This is the strut that carries a 5.8 kg sonar head under a survey boat, 4 a year. It is under way in sea water with ice.

All positions are from the pivot on which it swings. The axis leans 30 degrees aft of vertical. At the top it meets an aluminium head with a flat foot, 56 x 56 mm, square to the axis and 40 mm from the pivot. At the bottom it stands on a level aluminium flange, 8 mm thick, whose top is 182 mm below and 105 mm aft of the pivot. A 30 mm bore runs through the flange under the strut, and the sonar closes it from below. Both joints are permanent.

A gas spring of 28 mm diameter runs parallel to the axis, 58 mm aft of it. It pushes the flange away with 1,900 N, through an 8 mm lug welded to the flange and to the lowest 26 mm of the strut's aft side, so it bends the strut with 110 N m all along and pulls on it as well. Ice pushes the sonar aft with up to 300 N, which relieves that. A harder blow swings the strut up to 50 degrees aft. There the spring pushes with 2,660 N and bends the strut's foot with up to 154 N m, and its upper end, a clevis 20 mm wide, comes within 42 mm of the axis. Water that gets inside must be able to drain.

A round tube resists ice from any side and is stock. I take 6061-T6, which welds to head and flange, in 50 x 3 mm. It fits the head's foot with 3 mm to spare for the weld, and clears the gas spring by 58 - 25 - 14 = 19 mm. Swung right back, it still clears the spring's upper end by 42 - 25 - 10 = 7 mm.

Bending gives 110,000 / 4,910 = 22 MPa and the pull 1,900 / 443 = 4 MPa. Together that is 27 MPa. Swung right back, it is 154,000 / 4,910 + 2,660 / 443 = 37 MPa, low even for 6061 softened by welding.

The two interfaces lie 170 mm apart along the axis. The top is sawn square, and the foot is mitred by 30 degrees to stand flat on the level flange. Apart from that there is one 6 mm hole in the side, 155 mm down. It lets hot air out while the ends are welded, and afterwards all but the last 10 mm of water above the flange and what stands in the flange's bore. Saw and drill are all it needs before welding and powder coating.

The model, in CadQuery:

```python
"""Sonar pole. z = 0 is its top, on the head's foot, 40 mm down the axis from the pivot; z points up the axis, y to port. Down from z = 0 to a mitre; the hole vents it in welding, and lets the water out."""

import math
import cadquery as cq


def tan(angle):
    return math.tan(math.radians(angle))


TUBE_D = 50
POLE_RAKE = 30
POLE_L = 170
POLE_WALL = 3
POLE_DRAIN = (6, 155)


def pipe(d, wall, length):
    return cq.Workplane("XY").circle(d / 2).circle(d / 2 - wall).extrude(-length)


below_mitre = (
    cq.Workplane("XZ")
    .polyline(
        [
            (-TUBE_D, -POLE_L - TUBE_D * tan(POLE_RAKE)),
            (TUBE_D, -POLE_L + TUBE_D * tan(POLE_RAKE)),
            (TUBE_D, -2 * POLE_L),
            (-TUBE_D, -2 * POLE_L),
        ]
    )
    .close()
    .extrude(TUBE_D, both=True)
)

drain = (
    cq.Workplane("XZ", origin=(0, TUBE_D / 2, -POLE_DRAIN[1]))
    .circle(POLE_DRAIN[0] / 2)
    .extrude(2 * POLE_WALL)
)

result = pipe(TUBE_D, POLE_WALL, POLE_L + TUBE_D).cut(below_mitre).cut(drain)
```
